A printer lifts its beam with two motors that hang under the base's deck, shafts up, and this piece fixes one of them. Taking the shaft's axis as datum, the motor is a NEMA 17: 42.3 mm square, four M3 threads 5 mm deep on a 31 mm square, and a 22 mm pilot 2 mm high; above it the piece lies flat against the 1 mm deck, which can be drilled to suit, and over that a frame rail has a slot for M4 nuts running front to back through the axis. The shaft can push or pull with 154 N, the motor must come out downward with its fixing, nothing may reach more than 23 mm outboard of the axis, and 4,000 are needed a year.

The piece is a flat adapter: 2.5 mm DC01, laser-cut and powder coated, thick enough to swallow the motor's 2 mm pilot in a 22.4 mm hole.

Its upper face must lie flat on the deck, so the four motor screws are countersunk. An M3 × 6 then has 3.5 mm in the motor's thread.

Two ears run front and back under the rail's slot, with 4.5 mm holes 26.5 mm from the axis. There an M4 button head, 7.6 mm across, clears the motor's side by 1.5 mm, so a key reaches it from below and the whole unit drops out. The plate is 42 mm wide, 21 mm each side of the axis, and tapers toward the ears.

Under 154 N each ear takes 77 N, 11 mm from the motor's screws. Across the countersinks that gives 77 × 11 / 30 = 28 MPa.

The part in CadQuery (millimetres):

```python
"""Z motor plate. On the motor's face, under the deck; its ears are screwed to the side rail, and the unit comes out downward."""

import cadquery as cq

PLATE = 2.5
CLEAR = {3: 3.4, 4: 4.5}  # clearance holes
CSK_HEAD = {3: 6.72}  # ISO 10642
MOTOR_HOLES = 31
MOTOR_PILOT = 22
PILOT_HOLE = MOTOR_PILOT + 0.4
Z_PLATE_EAR = 26.5


def mirrored(points):
    """An outline from its right half."""
    return points + [(-x, y) for x, y in reversed(points)]


ear = [(21, 20), (6, Z_PLATE_EAR + 5.5)]
plate = (
    cq.Workplane("XY")
    .polyline(mirrored([(x, -y) for x, y in reversed(ear)] + ear))
    .close()
    .extrude(PLATE)
    .edges("|Z")
    .fillet(4)
    .faces(">Z")
    .workplane(origin=(0, 0, 0))
    .hole(PILOT_HOLE)
    .pushPoints([(0, y) for y in (-Z_PLATE_EAR, Z_PLATE_EAR)])
    .hole(CLEAR[4])
    .rarray(MOTOR_HOLES, MOTOR_HOLES, 2, 2)
    .cskHole(CLEAR[3], CSK_HEAD[3], 90)
)

result = plate
```
